- Leads xenon from a satellite's fill valve to its feed unit, once on the ground, and then stays under pressure for five years.
- Datum: the end of the valve's stub, which points straight into the body.
- The feed unit's stub ends 20 mm further in and 26.5 mm to the side, and faces the valve at a right angle to its stub.
- Both stubs are 316 tube, 3.175 mm (1/8 inch) outside with a 0.5 mm wall, prepared for orbital butt welding. The weld head needs at least 8 mm of straight tube beside each joint.
- Pressure 180 bar at about 25 °C.
- Launch vibration; no leak can be repaired in orbit.
- 300 a year.

No fitting may leak, so the line is one tube welded at both ends. It matches the stubs in alloy, diameter and wall: 316, 3.175 × 0.5 mm. Then both edges melt evenly and the bore runs through without a step.

At 180 bar the highest hoop stress is 18 × (1.59² + 1.09²)/(1.59² - 1.09²) = 50 MPa, a quarter of annealed 316's yield of about 205 MPa. That leaves room for the wall to thin on the outside of the bend.

The stubs meet at a right angle, so one bend is enough. Its radius is 10 mm, about three tube diameters. From legs of 20 and 26.5 mm it leaves straights of 10 and 16.5 mm, and the weld head fits at both ends. A wider bend would soon use up the shorter straight. The tube is bent cold and passivated before welding.

CAD program (OpenSCAD, mm):

```openscad
// Fill tube.

$fn = 96;
eps = 0.01;

FEED = [127, 145, 115];
FEED_AT = [190, 217];
STUB = 15;
TUBE_D = 3.175;
TUBE_WALL = 0.5;
TUBE_R = 10;
VALVE_AT = [295, 240];
TUBE_BORE = TUBE_D - 2 * TUBE_WALL;

FEED_TO = FEED_AT[0] + FEED[0] / 2 + STUB;
FILL_TUBE = [TUBE_R + 10, VALVE_AT[0] - FEED_TO];

// A solid bent rod; extra lengthens it at both ends.
module bent_rod(first, second, d, extra = 0) {
    translate([0, 0, -extra])
        cylinder(h = first - TUBE_R + extra + eps, d = d);

    translate([TUBE_R, 0, first - TUBE_R])
        rotate([90, 0, 0])
            rotate(90)
                rotate_extrude(angle = 90)
                    translate([TUBE_R, 0])
                        circle(d = d);

    translate([TUBE_R - eps, 0, first])
        rotate([0, 90, 0])
            cylinder(h = second - TUBE_R + extra + eps, d = d);
}

// Runs along z for first, then along x for second, both to the corner.
module elbow_tube(first, second) {
    difference() {
        bent_rod(first, second, TUBE_D);
        bent_rod(first, second, TUBE_BORE, extra = 1);
    }
}

elbow_tube(FILL_TUBE[0], FILL_TUBE[1]);
```
